One sheet of a motor's stator tooth. Twelve equal teeth close into a ring round the rotor, and each stack is 28 mm long. Sizes are from the motor's axis.

- Rotor: 24.4 mm across, eight poles; keep at least 0.3 mm of air.
- Outside: four clamping sleeves with a hollow foot of radius 27 lie on the ring.
- Each tooth is wound alone, before the ring closes, with 94 turns of wire 0.46 mm over the enamel, on 0.25 mm paper.
- End caps locate by a peg 1.5 mm across at its root, 25 mm out on the tooth's centre line.
- Flux: 0.14 mWb a tooth, at up to 300 Hz.
- The sheets must stay together as a stack during winding.
- 33.6 million sheets a year.

At 33.6 million sheets a year only a progressive die makes sense. The material is 0.5 mm coated M400-50A, 56 sheets to a stack, which keeps eddy losses down at 300 Hz.

The tooth is 3.9 mm wide, so its iron carries 0.14 mWb/(3.9 × 28 mm²) = 1.3 T. The yoke is thinnest at the joint, about 2.15 mm. With eight poles over twelve teeth it carries at most 1/√3 of a tooth's flux, 0.081 mWb, which gives 1.3 T. The bore radius of 12.6 leaves 0.4 mm of air, and neighbouring tips stand 2 mm apart.

Two half-sheared buttons, 1 mm across, let the die press each sheet into the last. With buttons in all 56 sheets, each stack would also lock onto the one before it. So the first sheet of each stack has 1 mm holes right through in place of the buttons, punched by a station that works on every 56th sheet only. The second sheet's buttons stand out 0.25 mm and press into these holes, and the die drops finished stacks. The program builds both sheets; its result is the one with buttons, of which a stack has 55. The 1.5 mm hole is the die's pilot first and the peg's seat later. A round tongue on one side enters a groove with 0.03 mm of play on the next tooth and lines up the ring. A notch in the back takes the stack's weld below the outside radius.

The model, in build123d:

```python
"""Lamination."""

import math
from build123d import *

TEETH = 12
HALF_PITCH = 180 / TEETH
CORE_R, BORE_R = 27, 12.6
LAMINATION_T = 0.5
TOOTH_W, YOKE_X, NECK_X, TIP_X = 3.9, 24, 14.3, 13.1
SLOT_MOUTH, SLOT_R = 2, 0.5
TONGUE_AT, TONGUE_R, TONGUE_PLAY = 25.9, 0.5, 0.03
INTERLOCKS, INTERLOCK_D, INTERLOCK_H = [(16, 0), (22, 0)], 1, 0.25  # half-sheared: the die presses each sheet into the last
STACK_HOLE_X, STACK_HOLE_D = 25, 1.5  # pilot in the die, then the seat of the end caps' pegs
WELD_NOTCH_R, WELD_NOTCH_DEPTH = 0.75, 0.4
WELD_NOTCH_X = CORE_R + WELD_NOTCH_R - WELD_NOTCH_DEPTH
UP = (Align.CENTER, Align.CENTER, Align.MIN)


def polar(r, degrees):
    return r * math.cos(math.radians(degrees)), r * math.sin(math.radians(degrees))


def slope(degrees):
    return math.tan(math.radians(degrees))


def sector_y(x, gap=0.0):
    """Half the width of one tooth's sector at x, less a gap to its edge."""
    return x * slope(HALF_PITCH) - gap / math.cos(math.radians(HALF_PITCH))


def tooth_outline():
    """Corners of the upper half of a tooth, from the bore to the joint with its neighbour."""
    mouth = SLOT_MOUTH / 2
    along = math.sqrt(BORE_R**2 - mouth**2)
    tip = polar(BORE_R, HALF_PITCH - math.degrees(math.atan2(mouth, along)))
    return [tip, (TIP_X, sector_y(TIP_X, mouth)), (NECK_X, TOOTH_W / 2), (YOKE_X, TOOTH_W / 2), (YOKE_X, sector_y(YOKE_X)), polar(CORE_R, HALF_PITCH)]


def tooth_section():
    upper = tooth_outline()
    with BuildSketch() as tooth:
        with BuildLine():
            half = FilletPolyline(*upper, radius=[0, SLOT_R, SLOT_R, 0])
            mirror(half, Plane.XZ)
            for (x, y), r in ((upper[0], BORE_R), (upper[-1], CORE_R)):
                ThreePointArc((x, y), (r, 0), (x, -y))
        make_face()
        with Locations(polar(TONGUE_AT, HALF_PITCH)):
            Circle(TONGUE_R)
        with Locations(polar(TONGUE_AT, -HALF_PITCH)):
            Circle(TONGUE_R + TONGUE_PLAY, mode=Mode.SUBTRACT)
        with Locations((WELD_NOTCH_X, 0)):
            Circle(WELD_NOTCH_R, mode=Mode.SUBTRACT)  # takes the stack's weld
    return tooth.sketch


def make_lamination(first=False):
    """One sheet. first: the sheet that starts a stack, at the end the buttons point to; it has holes in their place."""
    with BuildPart() as lamination:
        extrude(tooth_section(), LAMINATION_T, dir=(0, 0, 1))
        with Locations((STACK_HOLE_X, 0)):
            Hole(STACK_HOLE_D / 2)
        with Locations(INTERLOCKS):
            if first:
                Hole(INTERLOCK_D / 2)  # nothing locks onto the stack before
            else:
                Cylinder(INTERLOCK_D / 2, LAMINATION_T + INTERLOCK_H, align=UP)
                Cylinder(INTERLOCK_D / 2, INTERLOCK_H, align=UP, mode=Mode.SUBTRACT)
    return lamination.part


first_sheet = make_lamination(first=True)  # one in each stack
result = make_lamination()  # the other 55
```
